- Job: carry a robot joint's motor magnets and drive its strain wave gear, with a slowly turning cable tube of 15 mm running through the middle.
- Datum: gear end, z = 0. All sizes in mm.
- Wave generator: pilot bore 30.042, z 0 to 2; four M3 x 12 screws on a 24 circle through its 7.5 web.
- Two ball bearings 30 x 42 x 7 at z 4 to 11 and 37 to 44; inner-ring land 34.2.
- Magnet ring: bore 51, z 15.5 to 32.5, bonded.
- Brake disc: bore 28.06 with two flats 26.06 apart, z 47.5 to 55.
- Encoder ring: bore 25, z 61.9 to 65.7.
- Inside that end: tube bearing, outside 21, z 58.2 to 62.2 (outer-ring land 19), then a seal, outside 21, to z 65.7.
- 3.9 N m peak, 3,000 rpm, up to 80 °C.
- 1,500 a year.

Eight bought parts share one axis, so this is a turned shaft with both bearing journals ground.

I choose C45 steel. An aluminium journal would grow about 11 × 10⁻⁶ × 30 × 60 = 0.02 mm more than the bearing ring between 20 and 80 °C, and tighten the bearing.

- The journals are 30.012 mm, a light press fit. Their shoulders are 33.8 mm, just below the inner ring's land.
- A grinding wheel can't leave a sharp corner, and the radius that it leaves could hold the bearing ring off its shoulder. So each journal has a relief groove at its shoulder, 2 mm wide and 0.2 mm deep, and the ring seats squarely. That leaves 7 − 2 = 5 mm of journal under each ring.
- A 54 mm collar stops the magnet ring. Its drum is 50.94 mm, which leaves room for adhesive.
- The through bore is 18 mm, so the cable tube has 1.5 mm of air all round.
- Four M3 threads sit midway between bore and journal, with 1.5 mm of steel on each side.
- Two milled flats, 26 mm apart, drive the brake disc without a key.
- At the far end the bore opens to 20.988 mm for tube bearing and seal. That leaves a 2 mm wall under the encoder ring.

The model, in CadQuery:

```python
"""Large rotor shaft. Its gear end, the brief's z = 0, stands at z = -9.5 here; z runs the same way."""

import cadquery as cq

nose, retainer_thick = -61.5, 5.5
bearing = (60, 90, 13)
disc_thick, cup_deep = 3, 22
ring = (85, 10)
gear_wall = 8.5
generator_web, generator_circle, generator_screw = 7.5, 24, (3, 12)
tube_seal, tube_ball, tube_ball_rings = (15, 21, 3), (15, 21, 4), (17, 19)
ball, ball_rings = (30, 42, 7), (34.2, 37.8)
shaft_bore, hub, ring_seat = 18, (28, 26), 25
stator, winding, magnet_bore = (85, 13), 5.5, 51
motor_wall = 10
posts = (20, 27, 5)

RUN_GAP = 0.5
CUP_GAP = 1
CHIP_GAP = 1.3
ENCODER_RING_HIGH = 3.8
GLUE = 0.06
TIGHT = 0.012
BREAK = 0.5
SNUG = 0.01
WHEEL_GROOVE = (2, 0.2)  # width and depth of the relief for the grinding wheel, where a journal meets its shoulder
PITCH = 0.5

# the stack along the axis, from the output to the cap
disc_z = nose + retainer_thick + bearing[2]
cup_z = disc_z + disc_thick + CUP_GAP
gear_ring_z = cup_z + cup_deep
wall_top = gear_ring_z + ring[1] + gear_wall
stator_z = wall_top + 1 + winding
motor_end = stator_z + stator[1] + winding + 1
brake_z = motor_end + motor_wall
shaft_end = brake_z + posts[0] - CHIP_GAP
tube_ball_z = shaft_end - tube_seal[2] - RUN_GAP - tube_ball[2]

start, magnet = gear_ring_z + generator_web, stator_z - 2
magnet_end = magnet + stator[1] + 4
journal, shoulder, drum = ball[0] + TIGHT, ball_rings[0] - 0.4, magnet_bore - GLUE
hub_z, ring_z = motor_end + ball[2] + 1, shaft_end - ENCODER_RING_HIGH
seat, relief = tube_ball[1] - TIGHT, tube_ball_rings[1] + 0.2
wide, deep = WHEEL_GROOVE
groove = journal - 2 * deep

# diameter and z of each corner of the turned profile
profile = [
    (journal, start), (journal, wall_top - wide), (groove, wall_top - wide), (groove, wall_top),
    (shoulder, wall_top), (shoulder, magnet - 1.5), (magnet_bore + 3, magnet - 1.5), (magnet_bore + 3, magnet),
    (drum, magnet), (drum, magnet_end), (shoulder, magnet_end), (shoulder, motor_end),
    (groove, motor_end), (groove, motor_end + wide), (journal, motor_end + wide), (journal, hub_z),
    (hub[0], hub_z + (journal - hub[0]) / 2), (hub[0], ring_z), (ring_seat - SNUG, ring_z), (ring_seat - SNUG, shaft_end),
    (seat, shaft_end), (seat, tube_ball_z), (relief, tube_ball_z), (relief, tube_ball_z - RUN_GAP),
    (shaft_bore, tube_ball_z - RUN_GAP), (shaft_bore, start),
]

shaft = (
    cq.Workplane("XZ")
    .polyline([(d / 2, z) for d, z in profile])
    .close()
    .revolve(360, (0, 0, 0), (0, 1, 0))
)
shaft = shaft.faces("<Z").edges(cq.selectors.RadiusNthSelector(1)).chamfer(BREAK)
shaft = shaft.faces("<Z").edges(cq.selectors.RadiusNthSelector(0)).chamfer(0.3)
shaft = shaft.faces(">Z").edges().chamfer(0.2)
shaft = (
    shaft.edges("%CIRCLE")
    .filter(lambda e: abs(e.Center().z - magnet_end) < 0.01 and e.radius() > shoulder / 2 + 1)
    .chamfer(BREAK)
)

# two flats drive the brake disc
flats = (
    cq.Workplane("XY", origin=(0, 0, brake_z))
    .pushPoints([(0, side * (hub[1] / 2 + 2)) for side in (1, -1)])
    .rect(hub[0], 4)
    .extrude(shaft_end - brake_z)
)
shaft = shaft.cut(flats)

# threads stand at their major diameter
tap, long = generator_screw
tap_depth = long - generator_web + 1
drill_d, depth = tap - PITCH, tap_depth + 2 * PITCH + 0.5
drill = (
    cq.Workplane("XZ", origin=(0, 0, start))
    .polyline([
        (0, depth + 0.3 * drill_d), (drill_d / 2, depth), (drill_d / 2, tap_depth),
        (tap / 2, tap_depth), (tap / 2, -0.05), (0, -0.05),
    ])
    .close()
    .revolve(360, (0, 0, 0), (0, 1, 0))
)
holes = (
    cq.Workplane("XY")
    .polarArray(generator_circle / 2, 45, 360, 4)
    .eachpoint(lambda loc: drill.val().moved(loc))
)
shaft = shaft.cut(holes)

result = shaft
```
